Under the left divider of a television cabinet, a brace carries the weight to the feet. It ties together a front pillar, a rear leg and a wing that runs out to the left. We make 2,000 cabinets a year, with one left brace each.

Datum: the back of the pillar, and the floor.

- The rear leg's front face is 360.5 mm back, and the cabinet's floor board lies at a height of 120 mm.
- The floor board has cam bolts 108 and 268 mm back and 8 mm dowels at 140 and 204.
- Pillar and leg each have a cam bolt at a height of 60 mm and dowels at 28 and 92.
- The wing's end meets the left face 235 mm back. It takes a cam bolt at 60 mm and dowels at 28 and 92.
- The neighbours stand on glides 2 mm high.
- Take 800 N from above as the worst load.

Set on edge, a plain board is stiff enough. With 800 N at mid-length, an 18 x 118 mm section sees 800 × 360/4 over 41,800 mm³, about 1.7 N/mm². It is paper-faced MDF, 360.5 mm long. It starts 2 mm above the floor, level with its neighbours, and has no foot of its own.

The four cam bores are all on the right face, toward the middle of the cabinet. The left face then stays free for the wing, which needs one 5 mm bolt hole and two 8 mm dowel holes there, 12 mm deep. They lie between the cam bores along the length, so the two sets never meet in the 18 mm board.

It is bored and cut out from the cam side, turned over for the wing's holes, then edge-bored. This makes it left-handed.

The part in OpenSCAD (millimetres):

```openscad
// Left brace.

$fn = 96;

OVERALL_DEPTH = 400;
BOARD = 18;
BASE_H = 120;  // floor to the underside of the carcass
GLIDE_H = 2;
PRESS_GAP = 3.5;  // behind a shut door, as the push latch asks
DEPTH = OVERALL_DEPTH - BOARD - PRESS_GAP;
RAIL_Y = DEPTH - BOARD;
WING_Y = 235;
CAM_D = 15;
CAM_BORE = 13.5;
CAM_SETBACK = 24;
BOLT_HOLE = 5;
DOWEL_HOLE = 8;
FACE_DEPTH = 12;
EDGE_DEPTH = 20;

// Where the fittings lie along the seams
BRACE_CAMS = [108, 268];
BRACE_DOWELS = [140, 204];
BRACE_FRONT_CAMS = [60];
BRACE_FRONT_DOWELS = [28, 92];

eps = 0.01;

// Drill bit to cut away; it runs down from the origin.
module drill(d, depth) {
    translate([0, 0, -depth])
        cylinder(d = d, h = depth + eps);
}

module top(y) {
    translate([0, y, BASE_H]) children();
}

module front(z) {
    translate([0, 0, z]) rotate([90, 0, 0]) children();
}

module rear(z) {
    translate([0, RAIL_Y, z]) rotate([-90, 0, 0]) children();
}

module cam_side(y, z) {
    translate([BOARD / 2, y, z]) rotate([0, 90, 0]) children();
}

module wing_side(y, z) {
    translate([-BOARD / 2, y, z]) rotate([0, -90, 0]) children();
}

module brace() {
    difference() {
        translate([-BOARD / 2, 0, GLIDE_H])
            cube([BOARD, RAIL_Y, BASE_H - GLIDE_H]);

        // Holes in the top edge
        for (y = BRACE_CAMS) top(y) drill(DOWEL_HOLE, CAM_SETBACK);
        for (y = BRACE_DOWELS) top(y) drill(DOWEL_HOLE, EDGE_DEPTH);

        // Holes in the front and rear edges
        for (z = BRACE_FRONT_CAMS) {
            front(z) drill(DOWEL_HOLE, CAM_SETBACK);
            rear(z) drill(DOWEL_HOLE, CAM_SETBACK);
        }
        for (z = BRACE_FRONT_DOWELS) {
            front(z) drill(DOWEL_HOLE, EDGE_DEPTH);
            rear(z) drill(DOWEL_HOLE, EDGE_DEPTH);
        }

        // Cam bores that meet the edge holes
        for (y = BRACE_CAMS)
            cam_side(y, BASE_H - CAM_SETBACK) drill(CAM_D, CAM_BORE);
        for (y = [CAM_SETBACK, RAIL_Y - CAM_SETBACK], z = BRACE_FRONT_CAMS)
            cam_side(y, z) drill(CAM_D, CAM_BORE);

        // Holes for the wing's bolts and dowels
        for (z = BRACE_FRONT_CAMS) wing_side(WING_Y, z) drill(BOLT_HOLE, FACE_DEPTH);
        for (z = BRACE_FRONT_DOWELS) wing_side(WING_Y, z) drill(DOWEL_HOLE, FACE_DEPTH);
    }
}

brace();
```
